A walking robot's battery is changed from below, and this part carries it and closes the opening.
- The pack stands on the part: five cells in a row, 115 x 23 mm on the base, 45 mm high, 320 g. A hook-and-loop strap, 20 mm wide and 1.2 mm thick, goes round pack and part at the middle.
- The opening in the body's floor is 120 x 30 mm. The part lies against the floor's underside and must cover the opening all round.
- Two threaded M4 bushes in the floor, on the long centreline, 66.5 mm each side of the middle.
- The robot may be set down hard or picked up by this part. The legs need the space beside it: no more than 160 x 50 mm overall.
- Used indoors by pupils, who take it off with a screwdriver. 150 a year.

The job is a lid with a strap, so a flat piece of 2 mm aluminium sheet does it: laser-cut, tumbled to take the edges off, and anodised.

At 146 x 44 mm it overlaps the opening by 13 mm at each end, where the screws go, and by 7 mm along each side. The corners are rounded to 12 mm, since hands meet them. The two screw holes are 4.5 mm for M4, which leaves some play to find the bushes while the pack's weight hangs on the plate.

Two slots, 22 x 2.4 mm, take the 20 x 1.2 mm strap. Their inner edges lie 11.5 mm from the centreline, exactly at the sides of the 23 mm pack, so the strap rises straight up against the cells and stops them from shifting sideways.

The model, in CadQuery:

```python
"""Battery plate."""

import cadquery as cq

SHEET = 2  # thickness
M4_HOLE = 4.5
CELL_D = 23
BATTERY_PLATE, BATTERY_SCREW_X = (146, 44), 66.5
STRAP_W = 20
STRAP_SLOT = (STRAP_W + 2, 2.4)

result = (
    cq.Workplane("XY")
    .box(*BATTERY_PLATE, SHEET, centered=(True, True, False))
    .edges("|Z")
    .fillet(12)
    .cut(
        cq.Workplane("XY")
        .pushPoints([(-BATTERY_SCREW_X, 0), (BATTERY_SCREW_X, 0)])
        .circle(M4_HOLE / 2)
        .extrude(SHEET)
    )
    .cut(
        cq.Workplane("XY")
        .rarray(1, CELL_D + STRAP_SLOT[1], 1, 2)
        .slot2D(*STRAP_SLOT)
        .extrude(SHEET)
    )
)
```
